Rejected caps, 20 mm across and 13 high, drop off the open edge of a tray and chute into a pan below, which takes them clockwise back to a vibratory bowl. This part is the pan's outer wall beneath that edge, and it helps to carry tray and chute.

Measure radii from the bowl's axis, heights from the bench, and angles anticlockwise from above.

- Start at radius 281.5 and 189°, beside the tray's end plate. End at radius 247 and 146°, where a straight web takes over.
- The open edge lies at radius 266 from 171° to 162°, then runs straight to 246.5 at 146°.
- The pan floor is 2 mm thick; its underside falls from 278.5 to 276 mm.
- The tray's underside is at 308 at 189° and 306 at 165°. The chute's falls from 302.8 at 162° to 297 at 146°.
- No cap may wedge under tray or chute.
- Load: a blocked row above, 22 x 1.3 = 29 g, shaken ±0.30 mm at 88 Hz.
- Indoors and dry. 200 a year.

Rejects must find a smooth way round and no pocket beneath the tray. A single rolled strip gives both. It is 2 mm 304 sheet, laser cut and TIG welded to the floor's edge.

Its inner face is an arc through radius 281.5 at 189°, 267 at 165° and 247 at 146°. From 171° on it keeps within 6 mm of the open edge above, so a cap that tips off lands in the pan and has no space behind it to slip into.

The lower edge follows the underside of the sloping floor. The top is level at 305 mm under the tray, which leaves a gap of at most 4 mm, far less than a cap's 13 mm. From about 167° it slants down with the chute and stays 0.1 mm beneath it. There the chute's floor is welded on, and the wall carries it.

A lining is sprayed on once the bowl is welded.

CAD program (build123d, mm):

```python
"""Return wall. It follows the open edge of tray and chute, and lets no reject wedge beneath."""

import math
from build123d import *

PLATE_TOP = 252
CLAMP_STEP = 6
BOWL_R = 195
SHEET_T = 2
WALL_Z = PLATE_TOP - CLAMP_STEP
RETURN_ANGLES = (109, 163)
RISER_GAP = 0.1
PAN_R = 266
PAN_STEP_ANGLE = 274.5
LOWER_PAN_Z = (280.5, 278.5, 275)
TRAY_ANGLE = 189
LOW_WALL = ((PAN_R, PAN_STEP_ANGLE), (265, 235), (277, TRAY_ANGLE))
RETURN_WALL, RETURN_WALL_TOP = ((281.5, TRAY_ANGLE), (267, 165), (247, 146)), 305
TRAY_R = 301
CHUTE_ANGLE = 125
CHUTE_X = 249
CHUTE_Z = 300
CHUTE_BANK = 8
CHUTE_FALL = 2.5
CHUTE_START = math.sqrt(TRAY_R ** 2 - CHUTE_X ** 2)


def sin(angle):
    return math.sin(math.radians(angle))


def cos(angle):
    return math.cos(math.radians(angle))


def polar(radius, angle, z=0):
    return Vector(radius * cos(angle), radius * sin(angle), z)


def plane_through(*places):
    """The plane through three places, facing up."""
    a, b, c = (polar(*place) for place in places)
    normal = (b - a).cross(c - a)
    return Plane(a, x_dir=b - a, z_dir=normal if normal.Z > 0 else -normal)


def circle_through(places):
    arc = Edge.make_three_point_arc(*[polar(*place) for place in places])
    return arc.arc_center, arc.radius


def outline(*runs):
    """A sketch in plan: each run is an arc through three places or a single corner, and lines join the runs."""
    runs = [[polar(*place) for place in run] for run in runs]
    with BuildSketch() as plan:
        with BuildLine():
            for run, following in zip(runs, runs[1:] + runs[:1]):
                if len(run) == 3:
                    ThreePointArc(*run)
                if (following[0] - run[-1]).length > 1e-6:
                    Line(run[-1], following[0])
        make_face()
    return plan.sketch


def rolled(places, thickness):
    """The plan of a rolled strip whose inner face runs through three places."""
    centre, radius = circle_through(places)
    outer = [centre + (polar(*place) - centre) * (1 + thickness / radius) for place in reversed(places)]
    return outline(places, [(p.length, math.degrees(math.atan2(p.Y, p.X))) for p in outer])


def stand(plan, low, high, mode=Mode.ADD):
    """Extrudes a plan between two heights."""
    return extrude(Pos(0, 0, low) * plan, amount=high - low, dir=(0, 0, 1), mode=mode)


PAN_TIP = (BOWL_R, RETURN_ANGLES[0] + 0.4)
LOWER_PAN = plane_through(*[(*place, z) for place, z in zip((LOW_WALL[0], LOW_WALL[-1], PAN_TIP), LOWER_PAN_Z)])
CHUTE = Rot(0, 0, CHUTE_ANGLE)
CHUTE_LINE = Pos(CHUTE_X, CHUTE_START, CHUTE_Z) * Rot(CHUTE_FALL, 0, 0) * Pos(0, -CHUTE_START, 0)
CHUTE_BED = CHUTE * CHUTE_LINE * Rot(0, CHUTE_BANK, 0)

with BuildPart() as wall:
    stand(rolled(RETURN_WALL, SHEET_T), WALL_Z, RETURN_WALL_TOP)
    split(bisect_by=LOWER_PAN, keep=Keep.TOP)
    split(bisect_by=Plane(CHUTE_BED).offset(-SHEET_T - RISER_GAP), keep=Keep.BOTTOM)

result = wall.part
```
